- Fixed panel that closes the gap between a cabinet's corner post and a lift-off side door.
- Datum: the post's edge and the top of the lower rail, on the cabinet's outer face.
- The door's edge is 243 mm from the post, and its folded rim reaches 18 mm inward.
- The upper rail begins 470 mm above the lower one. Both are 30 mm deep.
- It must not stand out past the cabinet's face.
- People lean and knock against it: allow 100 N at its middle, with under 1 mm of give.
- One per machine, 60 a year, coated with the frame.

A flat 2 mm sheet, 240 mm wide and held only at top and bottom, would give 6.4 mm under 100 N over 470 mm. With both long edges folded in by 16 mm, the section's stiffness rises from 160 to about 4,300 mm⁴ and the give falls to 0.24 mm. The sheet between the folds adds 0.0165 x 100 x 240² / 154,000 = 0.6 mm at its middle, still under 1 mm in all.

So the filler is a shallow channel in DC01, laser cut and bent twice, 240 mm wide and 470 mm high. It starts at the post and leaves 3 mm to the door. The fold on that side also gives the opening a smooth edge instead of a raw one.

The ends are unfolded, because they meet the rails and are welded there. With its 16 mm depth the panel can sit 2 mm behind the cabinet's face and end level with the door's rim.

The part in OpenSCAD (millimetres):

```openscad
/*
Side filler.

Origin in the middle of its outer face: 120 from the post, 235 above the lower rail
and 2 behind the cabinet's face. y is up, and z points into the cabinet.
*/

$fn = 96;

Z_BASE = 110;
Z_FRAME = 680;
POST = 50;
SHEET = 2;
Z_SILL = Z_BASE + POST;
Z_LINTEL = Z_FRAME - POST;
PANEL_DEEP = 18;
Y_DOOR = 290;
FILLER_W = Y_DOOR - POST;
FILLER_SET = 2;
eps = 0.01;

// A rectangle standing on y = 0, with its two lower corners rounded.
module trough(width, height, radius) {
    hull() {
        for (side = [-1, 1])
            translate([side * (width / 2 - radius), radius])
                circle(radius);
        translate([-width / 2, radius])
            square([width, height - radius]);
    }
}

// The section of a bent sheet: a channel with its outer face on y = 0, open at the top.
module bent(width, deep, t, radius) {
    difference() {
        trough(width, deep, radius + t);
        translate([0, t])
            trough(width - 2 * t, deep - t + eps, radius);
    }
}

module filler() {
    deep = PANEL_DEEP - FILLER_SET;
    rotate([90, 0, 0])
        linear_extrude(height = Z_LINTEL - Z_SILL, center = true)
            bent(FILLER_W, deep, SHEET, SHEET);
}

filler();
```
